On a trolley's side a tray of 3 mm sheet carries a 7 kg tool, and this part props the tray's outer front corner on a level stainless steel tube of 25 mm, along which it must slide until it is fixed. Taking the tube's axis as zero, the tray's underside lies 40 mm above it, with a 7.6 mm hole for an M6 screw 12 mm long, and the ground lies 110 mm below. One of the tool's rubber feet comes through the tray 16.8 mm from that hole, centre to centre; it is 17 mm thick at the tray's underside and reaches 6 mm below it. Allow for the whole 70 N on this corner, three times over on a kerb, in rain and mud; 100 a year.

Even 210 N is a small load, so the tube, the two screws and the tool's foot set the shape. It is a round post, turned from 40 mm aluminium bar. That stands rain by itself, but bare against the stainless tube it corrodes where wet mud lies between them, so the post must be anodised, and its bore greased before it goes on.

A 25.3 mm hole is milled across it, which lets it slide on the tube and leaves 7 mm of metal on each side. The body reaches 22 mm below the tube's axis. That gives an M6 set screw about 9 mm of thread from underneath, where a key reaches it with the tray in place.

Above the tube the post narrows to 14 mm, which passes the tool's foot with 1.3 mm to spare, and ends 40 mm over the axis, at the tray. Its M6 thread takes the 9 mm of screw that come through the sheet, with 4 mm of wall round it.

The model, in OpenSCAD:

```openscad
// Tray post. Slides on the level tube, whose axis is z = 0, and props the tray's corner.

$fn = 96;

TUBE = 25;
CROSS_Z = 110;
TRAY_Z = 150;
top = TRAY_Z - CROSS_Z;
eps = 0.01;

// A blind thread for a screw that goes grip deep, with its core hole and the drill's point.
// Goes down from the origin.
module tap(d, grip, pitch) {
    core = (d - pitch) / 2;
    depth = grip + 1.5 * pitch;
    rotate_extrude()
        polygon([
            [0, eps],
            [0, -depth - 2 * pitch - 0.364 * core],
            [core, -depth - 2 * pitch],
            [core, -depth],
            [d / 2, -depth],
            [d / 2, eps]
        ]);
}

module body() {
    rotate_extrude()
        polygon([
            [0, -22],
            [20 - 2, -22], [20, -22 + 2],
            [20, 25 - 1], [20 - 1, 25],
            [7, 25],
            [7, top - 0.5], [7 - 0.5, top],
            [0, top]
        ]);
}

difference() {
    body();
    rotate([0, 90, 0])
        cylinder(d = TUBE + 0.3, h = 40 + 2 * eps, center = true);
    translate([0, 0, top])
        tap(6, 9, 1);
    translate([0, 0, -22 - eps])
        cylinder(d = 6, h = 22 + eps);  // M6 set screw
}
```
